I need the inner support for a lifting-pin sleeve in a substation's steel base. The sleeve is a level tube, 60 mm outside. Take its axis as the datum.

Two channels, 100 mm high, run parallel to the sleeve. On the left, the flat back of one stands 235 mm from the axis. On the right, the inside of the other's web stands 89 mm away, and its flanges leave 88 mm of height, centred on the axis. Your part bridges the two and holds the sleeve.

When the house hangs on only two pins, the sleeve's inner end pushes down with up to 20.3 kN. The base stands outdoors on a plinth. We need 600 a year.

The job is a short beam, 324 mm long, loaded 89 mm from one end. A flat plate does it: S235, 10 mm thick, laser-cut, then welded to both channels and the sleeve and painted with the base.

The height is 84 mm, so the plate passes between the right channel's flanges with 2 mm to spare above and below and reaches the web. The hole is 60.1 mm, so the sleeve slides through before welding.

The hole leaves only 12 mm of plate above and below, so I check there. With hinged ends, 20.3 kN x 235 x 89 / 324 gives 1.31 kN·m. On the net section of 7450 mm³ that is 176 MPa, against a yield of 235. The welded ends help too, and I don't count on them. The sleeve must be welded into the hole, because it keeps the two thin bridges from bending on their own.

The part in CadQuery (millimetres):

```python
"""Short sleeve stay."""

import cadquery as cq

BASE_WALL = 6
CROSS_XS = (-1260, -930, -850)
PIN_X = 1025
SLEEVE_D = 60
SLEEVE_STAY_T = 10

left = CROSS_XS[0] + PIN_X
right = CROSS_XS[1] - BASE_WALL + PIN_X

plate = (
    cq.Workplane("XZ")
    .center((left + right) / 2, 0)
    .rect(right - left, 84)
    .extrude(SLEEVE_STAY_T / 2, both=True)
    .cut(cq.Workplane("XZ").circle((SLEEVE_D + 0.1) / 2).extrude(SLEEVE_STAY_T, both=True))
)

result = plate
```
